- In a rolling toy, this piece drives a wheel through gears and works a pump link. One sits on each side of the gearbox.
- Datum: the gearbox's side wall.
- Shaft: steel hexagon, 2.0 mm across flats, ends pointed, standing 5.5 mm out of the wall. A gear inside the gearbox holds the shaft endways, but the shaft has no shoulder for the piece, and the piece must not rub on the wall.
- Two 12-tooth gears, module 0.9, 20 degrees, have axes 15.3 mm from the shaft. Their teeth lie 0.5 to 4.8 mm from the wall.
- The link's inner face runs 6.7 mm from the wall. Its eye is 4.2 mm in diameter and 5.5 mm thick, with a 5.2 mm counterbore, 1.2 mm deep, on the outside. It needs a throw of 4 mm.
- 30 rpm; 42 mN m at stall; up to 14 N in the link near dead centre.
- A child fits it by hand.
- 200,000 a year.

Gear and crank share one axis, so I mould them as one piece in ABS. The 15.3 mm centre distance gives 22 teeth against 12.

A disc of 23 mm lies just outside the mating gears and carries the teeth on its inner side. The ring is cored to 14.6 mm, which avoids a thick lump of plastic.

The hub's hexagon bore is blind. The shaft's end stands on its floor and keeps the hub 0.3 mm off the gearbox wall. The bore is 2.05 mm across flats, with a lead-in for the pointed shaft, and is 0.04 mm tight only over its innermost 1 mm. Tight all along, it would be too much for a child: with ABS at 2,200 MPa the hub would grip with about 23 MPa over 32 mm², and at a friction of 0.2 it would take some 150 N to push home. Of the 1 mm, the shaft's point leaves some 0.8 mm to grip: that is 5.5 mm² and takes about 25 N. At stall the tight flats can give by 2.6° at most; then the wider ones take the torque too. One corner points at the crank pin, which helps the child line up both sides by eye.

The crank pin is a split peg, 4 mm in diameter, that snaps into the link's counterbore. Its slit runs radially. Near dead centre the link's 14 N also lies along that line, where the two prongs are stiff. Two windows in the disc let the mould's core pins form the undersides of the barbs, so no slides are needed.

The part in CadQuery (millimetres):

```python
"""Crank disc. z = 0 is the middle of the shaft; the gearbox's side wall lies at z = 13.5, and z points outward."""

import math
import cadquery as cq

DRAFT = 1
HOLE = 4.2
PLAY, LEAD = 0.2, 0.3
TIGHT = 0.04
JOURNAL = HOLE - PLAY
BARB, BARB_WIDE, BARB_LONG, SPLIT = 4.6, 2.2, 1.1, 1.6
CATCH, SLIT_ROOT = (BARB - HOLE) / 2, 0.5  # a prong bends by its catch: under 2% of strain in ABS, under 3% in acetal
WINDOW_OUT, WINDOW_WIDE, SHUT_OFF = 2.7, 2.3, 3  # room for the steel under a barb
LEAST_DRAFT = 0.6
BOX_SIDE = 13.5
HEX = 2
HEX_LONG = 38
COARSE = 0.9
DISC_TEETH = 22
COARSE_BACKLASH = 0.25
DISC_R, DISC_IN, DISC_OUT, TEETH_IN, GEAR_RING, DISC_HUB = 11.5, 18.6, 20, 14.4, 7.3, 5
DISC_FLOAT = 0.3  # left between hub and gearbox when the shaft's end stands on the floor of the disc's bore
BORE_EASE, BORE_GRIP = 0.05, 1  # the bore clears the shaft, but for a tight stretch at its floor that a child can push home
THROW = 4
LINK_THICK = 5.5


def polar(start, length, angle):
    return start[0] + length * math.cos(math.radians(angle)), start[1] + length * math.sin(math.radians(angle))


SLOPE = math.tan(math.radians(LEAST_DRAFT))


def drafted_disc(diameter, start, end, angle=DRAFT, at=(0, 0)):
    """A disc extruded from z = start to z = end, narrowing by the draft as it goes."""
    return cq.Workplane("XY", origin=(*at, start)).circle(diameter / 2).extrude(end - start, taper=angle)


def turned(profile):
    """A solid of revolution from (along the axis, radius) corners."""
    return (
        cq.Workplane("XZ")
        .polyline([(radius, z) for z, radius in profile])
        .close()
        .revolve(360, (0, 0, 0), (0, 1, 0))
    )


def post(length, diameter):
    """A drafted peg in the mould's line of draw."""
    tip = diameter / 2 - (length - LEAD) * SLOPE
    return turned([(0, 0), (0, diameter / 2), (length - LEAD, tip), (length, tip - LEAD), (length, 0)])


def slit(tip, depth):
    """The gap between two prongs: drafted, and rounded at its root."""
    root = SPLIT / 2 - depth * SLOPE
    return (
        cq.Workplane("XZ", origin=(0, BARB, 0))
        .polyline([(-SPLIT / 2, tip), (-root, tip - depth), (root, tip - depth), (SPLIT / 2, tip)])
        .close()
        .extrude(2 * BARB)
        .edges("|Y and <Z")
        .fillet(SLIT_ROOT)
    )


def barbed_peg(length):
    """A journal along z with two barbs, toward +x and -x. The barbs have the hole's own curve;
    their backs are square."""
    catch, crest, foot = length - BARB_LONG, HOLE / 2, JOURNAL / 2 - CATCH - 0.05
    barb = turned([(catch, 0), (catch, crest), (catch + 0.1, crest), (length, foot), (length, 0)])
    return (
        barb.translate((-CATCH, 0, 0))
        .union(barb.translate((CATCH, 0, 0)))
        .intersect(cq.Workplane("XY").box(2 * BARB, BARB_WIDE, length, centered=(True, True, False)))
        .union(post(length, JOURNAL))
    )


def split_peg(length):
    """A barbed journal that is moulded on a piece, slit down to its root."""
    return barbed_peg(length).cut(slit(length, length - 0.1))


def barb_windows(at, start, tip, angle=0):
    """The two openings under a split peg's barbs, from z = start up to the catch faces."""
    catch = tip - BARB_LONG
    spread = 2 * (catch - start) * math.tan(math.radians(SHUT_OFF))
    return (
        cq.Workplane("XY")
        .rect(2 * WINDOW_OUT + spread, WINDOW_WIDE + spread)
        .extrude(catch - start, taper=SHUT_OFF)
        .rotate((0, 0, 0), (0, 0, 1), angle)
        .translate((*at, start))
        .cut(drafted_disc(JOURNAL - 0.15, catch, start, LEAST_DRAFT, at))
    )


def gear(module, teeth, backlash, start, end, addendum=1):
    """20 degree involute teeth, the first on +x; each flank is an arc through three points of its involute."""
    pitch, pressure = module * teeth / 2, math.radians(20)
    base, tip, root = pitch * math.cos(pressure), pitch + module * addendum, pitch - module * 1.25
    half = (module * math.pi / 2 - backlash / 2) / (2 * pitch) + math.tan(pressure) - pressure
    foot = max(base, root)
    middle = (foot + tip) / 2
    buried = root - module  # the teeth reach into the core

    def point(radius, side):
        roll = math.acos(base / max(radius, base))
        return polar((0, 0), radius, side * math.degrees(half - math.tan(roll) + roll))

    tooth = (
        cq.Workplane("XY", origin=(0, 0, start))
        .moveTo(*point(buried, -1))
        .lineTo(*point(foot, -1))
        .threePointArc(point(middle, -1), point(tip, -1))
        .lineTo(*point(tip, 1))
        .threePointArc(point(middle, 1), point(foot, 1))
        .lineTo(*point(buried, 1))
        .close()
        .extrude(end - start, taper=LEAST_DRAFT)
    )

    # the flats of the core are the roots between the teeth
    flat = root * math.cos(math.pi / teeth - half)
    body = (
        cq.Workplane("XY", origin=(0, 0, start))
        .polygon(teeth, 2 * flat / math.cos(math.pi / teeth))
        .extrude(end - start, taper=LEAST_DRAFT)
    )
    for k in range(teeth):
        body = body.union(tooth.rotate((0, 0, 0), (0, 0, 1), 360 * k / teeth))
    return body


def hex_bore(across_flats, mouth, end):
    return (
        cq.Workplane("XY", origin=(0, 0, mouth))
        .polygon(6, across_flats / math.cos(math.pi / 6))
        .extrude(end - mouth)
    )


def bore_lead(across_flats, mouth, lead):
    return turned([
        (mouth, 0),
        (mouth, across_flats / 2 + lead),
        (mouth + 2 * lead, across_flats / 2 - 0.1),
        (mouth + 2 * lead, 0),
    ])


def ring_gear(back):
    """The 22 teeth under a disc whose inner face is at z = back, cored inside."""
    return gear(COARSE, DISC_TEETH, COARSE_BACKLASH, back, TEETH_IN, addendum=0.9).cut(
        drafted_disc(2 * GEAR_RING, TEETH_IN, back)
    )


def crank_windows():
    return barb_windows((THROW, 0), DISC_IN, DISC_OUT + PLAY + LINK_THICK, 90)


mouth = BOX_SIDE + DISC_FLOAT
crank_pin = split_peg(PLAY + LINK_THICK).rotate((0, 0, 0), (0, 0, 1), 90).translate((THROW, 0, DISC_OUT))

disc = (
    drafted_disc(2 * DISC_R, DISC_IN, DISC_OUT)
    .union(ring_gear(DISC_IN))
    .union(drafted_disc(DISC_HUB, DISC_IN, mouth))
    .union(crank_pin)
    .cut(crank_windows())
    .cut(hex_bore(HEX + BORE_EASE, mouth, HEX_LONG / 2 - BORE_GRIP))
    .cut(bore_lead(HEX + BORE_EASE, mouth, LEAD))
    .cut(hex_bore(HEX - TIGHT, mouth, HEX_LONG / 2))  # blind, with one corner toward the crank pin
)

result = disc
```
